This part carries a removable side rail of a treatment bed on a horizontal steel bar of 25 × 10 mm section. With the bar's centre as datum, the bar has holes for M6 screws at ±11 and ±33 mm along its length, entered from the bed side; the rail hangs behind the part and has a pocket in its outer face, 84.4 mm wide, 12 mm deep, open below and ending 72 mm above the datum with 7 mm corner radii, and one M10 hand knob comes through from outside, 47 mm above the datum. Someone may push the rail outward with 500 N, 288 mm above the bar. Disinfectant is used daily, and 240 are needed a year.

One knob alone would let the rail turn about it. The clamp is therefore a block, 84 mm wide, that fills the rail's pocket and squares it, while the knob only draws the two together.

It is milled from 6061 plate in two set-ups and powder coated. The thickness of 28 mm splits into a groove 10 mm deep, which swallows the bar, and 18 mm of metal in front of it. The groove is 25.4 mm high, an easy fit over the bar, and four blind M6 threads in its floor take the screws from behind.

The push brings 144 N·m to the bar. Across the groove's floor, less the four threads, about 60 × 18 mm remains, bent to 44 MPa. The screws hold against the bar's lower edge, 12.5 mm away, and take the push itself as well, with about 3.0 kN each. The top corners have 7 mm radii to match the pocket.

The model, in CadQuery:

```python
"""Rail clamp, lying on its bed side: from the middle of the bar's back face, x runs along the bar, y up and z outward.

RAIL_KNOB_Z, CLAMP_Z0, CLAMP_Z1 and ACC_Z are heights above the floor; the bar's centre lies at ACC_Z.
"""

import cadquery as cq

RAIL_KNOB_Z = 833
CLAMP_W, CLAMP_Z0, CLAMP_Z1, CLAMP_T = 84, 768, 858, 28
ACC_H = 25
ACC_T = 10
ACC_Z = 786
THREAD_PITCH = {3: 0.5, 4: 0.7, 5: 0.8, 6: 1, 8: 1.25, 10: 1.5, 16: 2}
CLEARANCE = {3: 3.4, 4: 4.5, 5: 5.5, 6: 6.6, 8: 9, 10: 11, 16: 17.5}


def tapped(m, depth):
    """A blind tapped hole for an M m screw, with its drill point, running up z from the origin."""
    pitch = THREAD_PITCH[m]
    core = round(m - pitch + 0.01, 1)
    core_depth = depth + 3 * pitch
    return (
        cq.Workplane("XZ")
        .polyline([
            (0, 0),
            (m / 2, 0),
            (m / 2, depth),
            (core / 2, depth),
            (core / 2, core_depth),
            (0, core_depth + 0.3 * core),
        ])
        .close()
        .revolve(360, (0, 0), (0, 1))
    )


CLAMP_SCREW_XS, CLAMP_GROOVE = (-33, -11, 11, 33), ACC_H + 0.4

clamp = (
    cq.Workplane("XY", origin=(0, CLAMP_Z0 - ACC_Z, 0))
    .box(CLAMP_W, CLAMP_Z1 - CLAMP_Z0, CLAMP_T, centered=(True, False, False))
    .edges("|Z and <Y").fillet(3)
    .edges("|Z and >Y").fillet(7)
)
clamp = clamp.cut(cq.Workplane("XY").box(CLAMP_W, CLAMP_GROOVE, ACC_T, centered=(True, True, False)))
clamp = clamp.cut(
    cq.Workplane("XY", origin=(0, RAIL_KNOB_Z - ACC_Z, 0)).circle(CLEARANCE[10] / 2).extrude(CLAMP_T)
)
for x in CLAMP_SCREW_XS:
    clamp = clamp.cut(tapped(6, 12).translate((x, 0, ACC_T)))

result = clamp
```
